Two of these close round the joint of a brake chamber and hold its two shells together, so we need 200,000 a year. Zero is the centre of the joint.

Each shell's flange has a bearing land from radius 87 to 89. The land is 7 mm from the joint plane at radius 87 and slopes 12° toward it going outward. Flange rims are at radius 89 and the shell walls at 81. Air pushes the shells apart with 22.5 kN.

Two 3/8 inch carriage bolts, 109 mm either side of the axis, draw the parts together at up to 21 kN each. Their necks are 9.8 mm square and must not turn. Round each bolt a 15 mm square spacer, 12 mm long, stands between the two parts and takes the bolt's load. Stay within 14 mm of the joint plane, 135 mm sideways and 105 mm along the bolts. Road salt.

The flanges have to be wedged together, so the part is a V channel with 12° flanks, pressed from 3 mm S355 strip. Inside, its crown is at radius 92, 3 mm clear of the flange rims, so only the flanks bear. The wedge turns 22.5 kN of air force into 22.5 × tan 12° / π = 1.5 kN at each bolt, without friction.

The ears reach radius 122, and their inner faces stand 6 mm from the split, where they meet the spacer. Each ear is a shallow channel, 5.5 mm deep, with a dart pressed into its root for stiffness where the strap turns outward. Square 10.5 mm holes keep the bolt necks from turning.

Trimmed, it is 24 mm wide, 12 mm each side of the joint. The shape is symmetrical, so the same pressing turned half a turn closes the ring, and one tool makes all 200,000. Each is painted black after pressing, against the road salt.

The part in CadQuery (millimetres):

```python
"""Clamp half."""

from math import cos, radians, sin, tan
import cadquery as cq

LAND_R = 87
GRIP = 7
FORM_R = 110
CLAMP_T, CLAMP_W, WEDGE = 3, 24, 12
CROWN_R, CROWN_BEND, LIP_R, LIP_BEND = 92, 2.5, 82.5, 2
EAR_GAP, EAR_R, EAR_BEND = 12, 122, 6
EAR_FLAT, EAR_DEPTH, EAR_SLOPE, EAR_CORNER = 18, 5.5, 60, 2
DART_FOOT, DART_SLOPE, DART_L, DART_W, DART_H, DART_ROUND = 98.5, 65, 25, 9, 6, 1.5
BOLT_R = 109
BOLT_HOLE, SQUARE_CORNER = 10.5, 1  # square, for the bolt's neck
EAR_Y = EAR_GAP / 2 + CLAMP_T


def wedge_z(r):
    """How far the inner flanks of the clamp's V stand from the joint plane at radius r."""
    return GRIP + (LAND_R - r) * tan(radians(WEDGE))


def trapezoid(plane, foot, top, low, high, bend, out):
    """A trapezoid on the plane, from low to high, its top corners rounded by bend, grown by out."""
    points = [(-foot / 2, low), (foot / 2, low), (top / 2, high), (-top / 2, high)]
    wire = cq.Wire.makePolygon([cq.Vector(x, y, 0) for x, y in points], close=True)
    wire = wire.fillet2D(bend, sorted(wire.Vertices(), key=lambda v: v.Y)[-2:])
    if out:
        wire = wire.offset2D(out)[0]
    return cq.Workplane(plane).newObject([wire.moved(cq.Location(plane))]).toPending()


def join(body, tool, bend):
    """Add the tool to the body and round the upper edges where their skins meet."""

    def meets(edge):
        middle = cq.Vertex.makeVertex(*edge.positionAt(0.5).toTuple())
        return edge.BoundingBox().ymax > 0 and all(middle.distance(s.val()) < 0.01 for s in (body, tool))

    return body.union(tool).edges().filter(meets).fillet(bend)


def clamp_form(out):
    """The solid form under the clamp half's inner skin, grown by out: a strap with ears, and the V channel and darts pressed into it."""
    inner = LIP_R - 2 * CLAMP_T
    form = cq.Workplane("XY").cylinder(3 * CLAMP_W, LIP_R + out).rotate((0, 0, 0), (0, 0, 1), -90)

    ear_end = EAR_R + CLAMP_W
    ears = trapezoid(
        cq.Plane(origin=(ear_end, 0, 0), xDir=(0, 0, 1), normal=(-1, 0, 0)),
        EAR_FLAT + 2 * CLAMP_W / tan(radians(EAR_SLOPE)), EAR_FLAT,
        EAR_GAP / 2 - CLAMP_W, EAR_GAP / 2, EAR_CORNER, out,
    ).extrude(2 * ear_end)
    form = join(form, ears, EAR_BEND + CLAMP_T - out)

    channel = trapezoid(
        cq.Plane(origin=(0, 0, 0), xDir=(0, 0, 1), normal=(1, 0, 0)),
        2 * wedge_z(inner), 2 * wedge_z(CROWN_R), inner, CROWN_R, CROWN_BEND, out,
    ).revolve(360, (0, 0, 0), (1, 0, 0))
    form = join(form, channel, LIP_BEND + CLAMP_T - out)

    for side in (-1, 1):
        ridge = cq.Vector(-side * cos(radians(DART_SLOPE)), sin(radians(DART_SLOPE)), 0)
        dart = trapezoid(
            cq.Plane(origin=cq.Vector(side * DART_FOOT, EAR_Y, 0) - ridge * CLAMP_T, xDir=(0, 0, side), normal=ridge),
            DART_W, DART_W - 2 * DART_H / tan(radians(EAR_SLOPE)),
            -CLAMP_T - DART_H, -CLAMP_T, DART_ROUND, out,
        ).extrude(DART_L)
        form = form.union(dart)
    return form


blank = (
    cq.Workplane("XY")
    .box(2 * EAR_R, FORM_R, CLAMP_W, centered=(True, False, True))
    .translate((0, EAR_Y - EAR_DEPTH, 0))
)
bolt_holes = (
    cq.Workplane("ZX")
    .pushPoints([(0, BOLT_R), (0, -BOLT_R)])
    .placeSketch(cq.Sketch().rect(BOLT_HOLE, BOLT_HOLE).vertices().fillet(SQUARE_CORNER).reset())
    .extrude(FORM_R)
)

result = clamp_form(CLAMP_T).cut(clamp_form(0)).intersect(blank).cut(bolt_holes)
```
